The rear end of a servo motor: it carries the rear bearing and houses a resolver. Stations run rearward from its joint with the housing.

- Housing bore 87, 4.3 deep, with an O-ring in its face.
- Bearing 40 x 12, stations -5 to 7. It must slide, pushed forward at 100 N by a wave spring that fills 2 mm behind it; 230 N radial.
- Four M6 tie rods on a 102 circle, ending at station 16; washer 1.6 thick, 10 mm nut needing 7 of thread; socket 14.5 across; 5 kN each.
- Resolver flange 52.4 across, stations 14 to 17, body 49.4; turned to set, then held by three clamps with M3 screws at radius 30.
- Cover at station 41: spigot 80, 3 long, O-ring; four M4 at radius 36.9 on the diagonals.
- Connector on top at station 25.5, seat 48 from the axis, tail 17.2, four M3 on a 20.6 square.
- A thermistor plug passes a 7.5 mm grommet hole at radius 34.
- Two plug sockets, for resolver and thermistors, are glued in at the sides from station 26.
- An outer earth strap is held by an M4 screw on one side, at station 3.8.
- Dust and splashes. 5,000 a year.

The seats for bearing, resolver, cover and tie rods all face along the axis, so a two-part gravity die drawn that way forms them. The fins thin toward the cover for draft. A356 suits the heavy connector pad.

A 4 mm wall at stations 9 to 13 divides winding from resolver. The bearing's hub stands on its front, tied by six ribs. The seat is bored to 40.02 mm so that the outer ring can slide, and the wall backs the spring.

The nuts sit on lugs at station 7.4: with the washer, that leaves 7 mm of rod in each nut. Scoops of 7.6 mm radius beside them clear the socket.

The resolver turns in a 52.44 mm recess. Each clamp pad is cut 0.3 mm lower between its heel and the resolver, so the clamp bridges and presses on the flange.

The connector pad is milled flat at 48 mm with an 18 mm port. Flats on both sides of the chamber take plug sockets.

CAD program (CadQuery, mm):

```python
"""Rear shield, built along z, rearward from its joint with the housing; y is up.

The ..._AT values count from the motor's front flange, 130 ahead of that joint."""

from math import cos, radians, sin, sqrt, tan
import cadquery as cq

HALF = 52.5  # 105 square, over flange and fins
HOUSING_AT = 46
HOUSING_L = 84
REAR_L = 41
REAR_AT = HOUSING_AT + HOUSING_L
SHIELD_STOCK = 1
LEAD_IN = 0.5
QUARTERS = (0, 90, 180, 270)
DIAGONALS = (45, 135, 225, 315)
FIN_PITCH, FIN_T, INNER_FINS = 6, 2.6, 5
FIN_FIELD = 21.2  # to the outer face of the two thick fins
GROOVE_W, GROOVE_FLOOR = FIN_PITCH - FIN_T, 47.5
THICK_FIN_IN = INNER_FINS * FIN_PITCH / 2 + GROOVE_W / 2
SLOT_OUT = 29.8
SLOT_FLOOR = 43.5
LIP_OUT, CHANNEL_FLAT = 35, 59.2  # a channel's flat is measured along the diagonal
LIP_FOOT = CHANNEL_FLAT * sqrt(2) - LIP_OUT
ROD_CIRCLE_R = 51
ROD_HOLE = 6.6
LUG_FOOT = [(20, 20), (SLOT_FLOOR, 20), (SLOT_FLOOR, LIP_OUT), (LIP_OUT, SLOT_FLOOR), (20, SLOT_FLOOR)]  # the slots' floors at a shield's corner
SPIGOT_D, SPIGOT_L, COVER_SPIGOT_D, COVER_SPIGOT_L = 87, 4, 80, 3
SPIGOT_PLAY = 0.02
REBATE_W = 2.1
REBATE_DEPTH = 1.15
ROOM_R = 41  # round the coil ends
FLANGE_CORNER_R = 69
RIB_T = 3.5
BARREL_R, BARREL_FRONT_R, REAR_RING_L, REAR_LUG_TIP, REAR_LUG_SLOPE = 45.2, 45.8, 7.4, 3.2, 28
REAR_FIN_LOW, REAR_FIN_KNEE, REAR_FIN_DRAFT = 48.4, 12, 0.55
REAR_FIN_GROWTH = 0.4  # a side, at the housing end, so that the drafted fins still fill at the cover
SCOOP_R, SCOOP_BLEND, REAR_LUG_EDGE = 7.6, 3, 1  # a scoop clears a 10 mm socket, ISO 2725, 14.5 across
PAD_H, FEEDBACK_AT, FEEDBACK_PORT_D, FEEDBACK_THREAD_L = 48, 155.5, 18, 6.2
FEEDBACK_HOLES = 20.6
STRAP_HOLE_Y, STRAP_HOLE_Z, STRAP_THREAD_L = 25.4, 3.8, 5  # takes an outer earth strap
REAR_BEARING = (17, 40, 12)  # 6203
REAR_BEARING_AT = 125
WAVE_GAP = 2
REAR_HUB_R = 24
REAR_WALL = (REAR_BEARING_AT + REAR_BEARING[2] + WAVE_GAP - REAR_AT, 13)
REAR_WALL_BORE, CHAMBER_R, SENSOR_HOLE_D, SENSOR_HOLE_R = 32, 39.2, 7.5, 34  # the thermistors' plug passes the hole's grommet
SOCKET_AT, SOCKET_SEAT_R, SOCKET_SEAT_DRAFT = 156, 38.2, 1.4  # a flat on each side of the resolver chamber carries a socket
RESOLVER_PLUG_ANGLE, THERMISTOR_PLUG_ANGLE = 0, 180
RESOLVER_AT = 144
RESOLVER_D = 52.4
RESOLVER_BODY_D = 49.4
RESOLVER_FLANGE_T = 3
CLAMP_AT = RESOLVER_AT + RESOLVER_FLANGE_T
CLAMP_ANGLES = (20, 160, 270)
CLAMP_R = 30
CLAMP_PAD_R, CLAMP_HEEL_R, CLAMP_RELIEF = 31, 33.2, 0.3  # a clamp bridges from its heel to the resolver's flange
COVER_SCREW_R = 36.9
COVER_BOSS_R = 4.6
COVER_THREAD_L = 9.5
BEARING_PLAY = 0.02


def lean(length, angle):
    """How far a face that leans by angle moves over length."""
    return length * tan(radians(angle))


def polar(r, angle):
    return r * cos(radians(angle)), r * sin(radians(angle))


def outline(corners):
    """A sketch through corners (x, y) or (x, y, radius), counter-clockwise."""
    plan = cq.Sketch().polygon([c[:2] for c in [*corners, corners[0]]])
    for x, y, radius in (c for c in corners if len(c) == 3):
        plan = plan.reset().vertices(cq.selectors.NearestToPointSelector((x, y, 0))).fillet(radius)
    return plan.reset()


def turned(corners):
    """A body of revolution about z, from its corners (r, z) or (r, z, radius)."""
    return cq.Workplane("XZ").placeSketch(outline(corners)).revolve(360, (0, 0, 0), (0, 1, 0))


def cone(x, r0, r1, z0, z1):
    """A cone that stands at x, with radius r0 at z0 and r1 at z1."""
    return cq.Workplane(obj=cq.Solid.makeCone(r0, r1, z1 - z0, cq.Vector(x, 0, z0), cq.Vector(0, 0, 1)))


def drafted(corners, z0, z1, angle):
    """A prism on corners at z0, whose sides lean in by angle toward z1."""
    return cq.Workplane("XY", origin=(0, 0, z0)).placeSketch(outline(corners)).extrude(z1 - z0, taper=angle)


def oblong(x0, x1, y0, y1):
    return [(x0, y0), (x1, y0), (x1, y1), (x0, y1)]


def round_axis(shape, angles):
    return cq.Workplane("XY").newObject([shape.rotate((0, 0, 0), (0, 0, 1), angle).val() for angle in angles])


def tapped(thread, pitch, length):
    """A blind tapped hole from z = 0 downward: the thread, the core hole beyond it and the drill's point."""
    core, depth = (thread - pitch) / 2, length + 2 * pitch
    return turned([(0, 0), (0, -depth - lean(core, 20)), (core, -depth), (core, -length), (thread / 2, -length), (thread / 2, 0)]).val()


def fin_places():
    """Middle and thickness of the seven fins of one side, at their tips on the housing."""
    thick = [(side * (THICK_FIN_IN + FIN_FIELD) / 2, FIN_FIELD - THICK_FIN_IN) for side in (-1, 1)]
    return thick + [((k - (INNER_FINS - 1) / 2) * FIN_PITCH, FIN_T) for k in range(INNER_FINS)]


def lug_corners():
    """A shield's corner, which continues the housing's channel."""
    half = [(SLOT_FLOOR - 10, SLOT_OUT), (HALF, SLOT_OUT), (HALF, LIP_OUT), (LIP_FOOT, LIP_OUT, 0.6)]
    return half + [(y, x, *radius) for x, y, *radius in half[::-1]]


def screw_boss(wall_r, z0, z1):
    """A boss for a cover screw, tied to the wall and drafted from z0 to its face at z1."""
    w = COVER_BOSS_R + lean(abs(z1 - z0), 1.5)
    return drafted([(COVER_SCREW_R - w, -w, w - 0.5), (wall_r, -w), (wall_r, w), (COVER_SCREW_R - w, w, w - 0.5)], z0, z1, 1.5)


def spigot_seat(d, length, z, way):
    """Corners (r, z) of the rebate and bore that take a spigot, from a face at z inward along way."""
    r = d / 2
    return [(r + REBATE_W, z), (r + REBATE_W, z + way * REBATE_DEPTH), (r + 0.3, z + way * REBATE_DEPTH),
            (r, z + way * (REBATE_DEPTH + 0.3)), (r, z + way * (length + 0.3))]


def spigot(d, length, z, way, play=SPIGOT_PLAY):
    """Corners (r, z) of a spigot that stands on a face at z along way, from its root to its chamfered end."""
    r = (d - play) / 2
    return [(r, z), (r, z + way * (length - LEAD_IN)), (r - LEAD_IN, z + way * length)]


def rear_bearing_bore():
    r, mouth = (REAR_BEARING[1] + BEARING_PLAY) / 2, REAR_BEARING_AT - REAR_AT - 1
    return [(r + 1.5, mouth - 0.5), (r, mouth + 1), (r, REAR_WALL[0]), (REAR_WALL_BORE / 2 - 1, REAR_WALL[0])]


def cover_seat():
    seat = spigot_seat(COVER_SPIGOT_D, COVER_SPIGOT_L - 0.3, REAR_L, -1)
    return [*seat, (COVER_SCREW_R - COVER_BOSS_R - 1, seat[-1][1])]


def resolver_seat():
    r, floor = RESOLVER_D / 2 + 0.02, RESOLVER_AT - REAR_AT
    top = floor + RESOLVER_FLANGE_T
    return [(r + 1, top + 1.5), (r + 1, top - 0.3), (r, top - 1.3), (r, floor), (r - 3, floor)]


def rear_shield_casting():
    face, end = -SHIELD_STOCK, REAR_L + SHIELD_STOCK
    spigot_end, hub_end = -SPIGOT_L - SHIELD_STOCK, REAR_BEARING_AT - REAR_AT - 1
    wall0, wall1 = REAR_WALL
    seat_r, ring_r = REAR_BEARING[1] / 2 - SHIELD_STOCK, RESOLVER_D / 2 - SHIELD_STOCK
    floor = RESOLVER_AT - REAR_AT
    ring_top, pad_top = floor + RESOLVER_FLANGE_T - 0.8, floor + RESOLVER_FLANGE_T + SHIELD_STOCK

    # Spigot and ring
    shield = turned([(0, hub_end), (REAR_HUB_R, hub_end), (REAR_HUB_R, spigot_end), (SPIGOT_D / 2 + SHIELD_STOCK, spigot_end),
                     (SPIGOT_D / 2 + SHIELD_STOCK + 0.15, face), (GROOVE_FLOOR + 0.2, face), (GROOVE_FLOOR, REAR_RING_L), (0, REAR_RING_L)])

    # Barrel, with blended scoops for the nuts and the socket that tightens them
    scoop = cone(ROD_CIRCLE_R, SCOOP_R, SCOOP_R + lean(end - REAR_RING_L, REAR_FIN_DRAFT), REAR_RING_L, end)
    barrel = (
        turned([(0, REAR_RING_L), (BARREL_FRONT_R, REAR_RING_L), (BARREL_R, end), (0, end)])
        .rotate((0, 0, 0), (0, 0, 1), 90)
        .cut(round_axis(scoop, DIAGONALS))
    )
    barrel = barrel.edges().filter(lambda e: e.geomType() != "LINE" and e.BoundingBox().zlen > 1).fillet(SCOOP_BLEND)
    shield = shield.union(barrel)

    # Fins on three sides, falling toward the cover; the pad on the fourth
    fins = cq.Workplane("XY")
    for x, t in fin_places():
        fins = fins.union(drafted(oblong(x - t / 2 - REAR_FIN_GROWTH, x + t / 2 + REAR_FIN_GROWTH, 30, HALF + 1), face, end, REAR_FIN_DRAFT))
    fins = fins.intersect(
        cq.Workplane("YZ")
        .polyline([(0, face), (HALF, face), (HALF - 0.15, REAR_FIN_KNEE), (REAR_FIN_LOW, end), (0, end)])
        .close()
        .extrude(HALF, both=True)
    )
    shield = shield.union(round_axis(fins, QUARTERS[1:]))
    shield = shield.union(drafted(oblong(-FIN_FIELD - REAR_FIN_GROWTH, FIN_FIELD + REAR_FIN_GROWTH, 30, PAD_H + SHIELD_STOCK + 0.4), face, end, REAR_FIN_DRAFT))

    # Lugs under the cap nuts
    lug = drafted(lug_corners(), face, REAR_RING_L, 1.5)
    for plane in ("XZ", "YZ"):
        lug = lug.intersect(
            cq.Workplane(plane)
            .polyline([(0, -1), (HALF + 1, -1), (HALF + 1, REAR_LUG_TIP - lean(1, REAR_LUG_SLOPE)), (0, REAR_LUG_TIP + lean(HALF, REAR_LUG_SLOPE))])
            .close()
            .extrude(2 * HALF, both=True)
        )
    lug = (
        lug.edges()
        .filter(lambda e: e.BoundingBox().zmin > REAR_LUG_TIP - 1 and e.Center().x + e.Center().y > LIP_OUT + LIP_FOOT - 1)
        .fillet(REAR_LUG_EDGE)
        .union(drafted(LUG_FOOT, face, REAR_RING_L, 1.5))
    )
    shield = shield.union(round_axis(lug, QUARTERS))

    # Room round the bearing hub, cored bore, and the resolver chamber
    shield = shield.cut(turned([
        (0, hub_end - 1), (ROOM_R + 0.2, hub_end - 1), (ROOM_R - 0.6, wall0, 1.5), (REAR_HUB_R + 0.7, wall0, 1.5), (REAR_HUB_R - 0.1, hub_end), (seat_r + 0.2, hub_end),
        (seat_r - 0.4, wall0 - SHIELD_STOCK), (REAR_WALL_BORE / 2, wall0 - SHIELD_STOCK), (REAR_WALL_BORE / 2 + 0.3, wall1), (ring_r - 1.7, wall1), (ring_r - 1.5, floor + SHIELD_STOCK),
        (ring_r - 0.2, floor + SHIELD_STOCK), (ring_r, ring_top), (ring_r + 4, ring_top), (ring_r + 4.3, wall1, 1), (CHAMBER_R - 0.7, wall1, 1.5),
        (CHAMBER_R, end), (0, end)]))

    # Flats for the sockets, bosses for the cover screws and the resolver clamps, and ribs to the hub
    flat_r = SOCKET_SEAT_R - lean(SOCKET_AT - REAR_AT - wall1 + 1, SOCKET_SEAT_DRAFT)
    flat = drafted(oblong(flat_r, CHAMBER_R + 3, -12, 12), wall1 - 1, end, SOCKET_SEAT_DRAFT)
    boss = screw_boss(CHAMBER_R + 2.5, wall1 - 1, REAR_L - COVER_SPIGOT_L + SHIELD_STOCK)
    clamp_pad = cone(CLAMP_PAD_R, 4.6, 4.3, wall1 - 1, pad_top)
    core = cone(COVER_SCREW_R - 0.5, 3, 2.4, wall0 - 1, wall0 + 16)
    rib = drafted(oblong(REAR_HUB_R - 1.5, ROOM_R + 1.5, -RIB_T / 2 - 0.3, RIB_T / 2 + 0.3), wall0 + 1, 0, 2.5)
    return (
        shield.union(round_axis(flat, (RESOLVER_PLUG_ANGLE, THERMISTOR_PLUG_ANGLE)))
        .union(round_axis(boss, DIAGONALS))
        .union(round_axis(clamp_pad, CLAMP_ANGLES))
        .cut(round_axis(core, DIAGONALS))  # the bosses are cored from the front
        .union(round_axis(rib, range(0, 360, 60)))
    )


far, inner, clamp_top = FLANGE_CORNER_R, ROOM_R - 1, CLAMP_AT - REAR_AT
pad = cq.Workplane(cq.Plane((0, PAD_H, FEEDBACK_AT - REAR_AT), (0, 0, 1), (0, 1, 0)))
strap = cq.Workplane(cq.Plane((-SLOT_FLOOR, STRAP_HOLE_Y, STRAP_HOLE_Z), (0, 1, 0), (-1, 0, 0)))
feedback_thread = tapped(3, 0.5, FEEDBACK_THREAD_L)
cover_thread = tapped(4, 0.7, COVER_THREAD_L)
strap_thread = tapped(4, 0.7, STRAP_THREAD_L)

shield = rear_shield_casting()
shield = shield.cut(turned([(far, 0), *spigot(SPIGOT_D, SPIGOT_L, 0, -1), (inner, -SPIGOT_L), (inner, -8), (far, -8)]))
for bore in (rear_bearing_bore(), cover_seat(), resolver_seat()):
    shield = shield.cut(turned([(0, bore[0][1]), *bore, (0, bore[-1][1])]))
shield = shield.cut(cq.Workplane("XY", origin=(0, 0, REAR_L)).circle(far).extrude(2))
shield = shield.cut(pad.rect(3 * REAR_L, 2 * FIN_FIELD + 2).extrude(3))
shield = shield.copyWorkplane(pad).hole(FEEDBACK_PORT_D, 11)
shield = (
    shield.copyWorkplane(pad)
    .rarray(FEEDBACK_HOLES, FEEDBACK_HOLES, 2, 2)
    .cutEach(lambda loc: feedback_thread.moved(loc), True)
)
shield = (
    shield.copyWorkplane(cq.Workplane("XY", origin=(0, 0, REAR_RING_L)))
    .polarArray(ROD_CIRCLE_R, 45, 360, 4)
    .hole(ROD_HOLE, REAR_RING_L + 0.2)
)
shield = (
    shield.copyWorkplane(cq.Workplane("XY", origin=(0, 0, REAR_L - COVER_SPIGOT_L)))
    .polarArray(COVER_SCREW_R, 45, 360, 4)
    .cutEach(lambda loc: cover_thread.moved(loc), True)
)
for reach, level in ((CLAMP_PAD_R + 5, clamp_top), (CLAMP_HEEL_R, clamp_top - CLAMP_RELIEF)):
    relief = cq.Workplane("XY", origin=(RESOLVER_BODY_D / 2, -5, level)).box(reach - RESOLVER_BODY_D / 2, 10, 2 * SHIELD_STOCK, centered=False)
    shield = shield.cut(round_axis(relief, CLAMP_ANGLES))
shield = (
    shield.copyWorkplane(cq.Workplane("XY", origin=(0, 0, clamp_top)))
    .pushPoints([polar(CLAMP_R, a) for a in CLAMP_ANGLES])
    .hole(3, 10)
)
shield = shield.copyWorkplane(cq.Workplane("XY", origin=(0, SENSOR_HOLE_R, REAR_WALL[1] + 1))).hole(SENSOR_HOLE_D, 7)
shield = shield.copyWorkplane(strap).cutEach(lambda loc: strap_thread.moved(loc), True)

result = shield
```
